Please design the housing that carries an axle through the side wall of a sewer crawler. We need 1,200 a year.

Measure from the wall's outer face, outward positive. The wall has a 38 mm bore, 8 deep, ending on a shoulder with a 28 mm hole, and four M3 threads, 5.5 deep, on a 45 mm circle. Two 15 x 32 x 9 bearings sit at -8 to +1 and +5 to +14; the inner one stands on that shoulder. Outside them goes a 15 x 26 x 7 shaft seal. On four of each crawler's six housings, a rotating wheel spacer with a 40 mm bore covers the end: its rim starts at +10 and its floor is at +23.5. The two in the middle carry an axle without a wheel, and their ends stand open.

The wheel can put 200 N on the axle at +58.5, so about 950 N on the outer bearing. Sewage and grit are outside, up to 1.5 bar of gas inside. The joint to the wall must be gas-tight.

Both bearings and the seal have to share one axis, so I bore all three seats from the inner end in one clamping: 32 mm for the bearings, 26 for the seal, then a 1.2 mm lip with a 17 mm hole. The seal goes in from inside, and the gas presses it onto that lip with about 50 N.

It is turned from 303 stainless, since the nose stands in sewage. The spigot is 37.95 mm and carries an O-ring groove, which leaves 1.8 mm of wall over the bearing. A 52 mm flange, 4 thick, takes four M3 screws. The bearing step lies at +14.1, so the outer ring keeps 0.1 mm of play.

The nose is 38 mm in diameter and ends at +22.5. That leaves 1 mm all round inside the spacer, a narrow path for grit. The two middle housings lack that guard: there grit reaches the seal straight through the 1 mm gap round the axle. Those two axles each need a cup screwed to their outer end, with a 40 mm bore and its rim at +10, to turn round the nose as the spacer does; the housing stays the same. At 950 N the nose bends at about 2 MPa, so strength doesn't size it.

The part in OpenSCAD (millimetres):

```openscad
// Cartridge. z runs outward from the crawler's centre plane; the wall's outer face lies at z = 50.

$fn = 96;
eps = 0.01;

CLEAR = 3.4;  // M3
PLAY = 0.05;
TUB_W = 100;
AXLE_BEARING = [15, 32, 9];  // 6002
INNER_BEARING_X = 42;
OUTER_BEARING_X = 55;
CARTRIDGE_END = 72.5;
AXLE_SEAL = [15, 26, 7];
SEAL_LIP_D = 17;
CARTRIDGE_D = 38;
CARTRIDGE_FLANGE = 52;
CARTRIDGE_FLANGE_T = 4;
CARTRIDGE_PCD = 45;

module ring(pcd, count, z, start = 0)
    for (k = [0 : count - 1])
        rotate([0, 0, start + 360 * k / count])
            translate([pcd / 2, 0, z])
                children();

function corner(p) = [p[0] / 2, p[1]];
function toward(a, b, distance) = a + distance * (b - a) / norm(b - a);

// Half the section of a turned piece, from [diameter, z] or [diameter, z, chamfer].
module section(points) {
    n = len(points);
    polygon([
        for (k = [0 : n - 1])
            let (
                p = points[k],
                c = corner(p),
                before = corner(points[(k + n - 1) % n]),
                after = corner(points[(k + 1) % n])
            )
            each len(p) > 2 ? [toward(c, before, p[2]), toward(c, after, p[2])] : [c]
    ]);
}

// Section points of an O-ring's groove in a spigot, with z rising.
function gland_groove(d, z, cord) =
    let (root = d - 1.55 * cord, wide = 4 * cord / 3)
    [[d, z - wide / 2], [root, z - wide / 2], [root, z + wide / 2], [d, z + wide / 2]];

BEARING_LIP_X = OUTER_BEARING_X + AXLE_BEARING[2] + 0.1;
CARTRIDGE_TOP = TUB_W / 2 + CARTRIDGE_FLANGE_T;

// Section points from a nose's end inward. The seal goes in from inside: the gas presses it on the lip, and the bearing stands behind it.
function seal_seat(seal, z, end) = [
    [SEAL_LIP_D, end],
    [SEAL_LIP_D, z + seal[2] + 0.2],
    [seal[1], z + seal[2] + 0.2],
    [seal[1], z, 0.5]
];

CARTRIDGE_SECTION = [
    [AXLE_BEARING[1], INNER_BEARING_X + 0.2, 0.5],
    [CARTRIDGE_D - PLAY, INNER_BEARING_X + 0.2, 0.6],
    each gland_groove(CARTRIDGE_D - PLAY, 46, 1.5),
    [CARTRIDGE_D - PLAY, TUB_W / 2],
    [CARTRIDGE_FLANGE, TUB_W / 2],
    [CARTRIDGE_FLANGE, CARTRIDGE_TOP, 0.5],
    [CARTRIDGE_D, CARTRIDGE_TOP],
    [CARTRIDGE_D, CARTRIDGE_END, 1],
    each seal_seat(AXLE_SEAL, BEARING_LIP_X, CARTRIDGE_END),
    [AXLE_BEARING[1], BEARING_LIP_X]
];

module cartridge()
    difference() {
        rotate_extrude() section(CARTRIDGE_SECTION);
        ring(CARTRIDGE_PCD, 4, TUB_W / 2 - eps, 45)
            cylinder(d = CLEAR, h = CARTRIDGE_FLANGE_T + 2 * eps);
    }

cartridge();
```
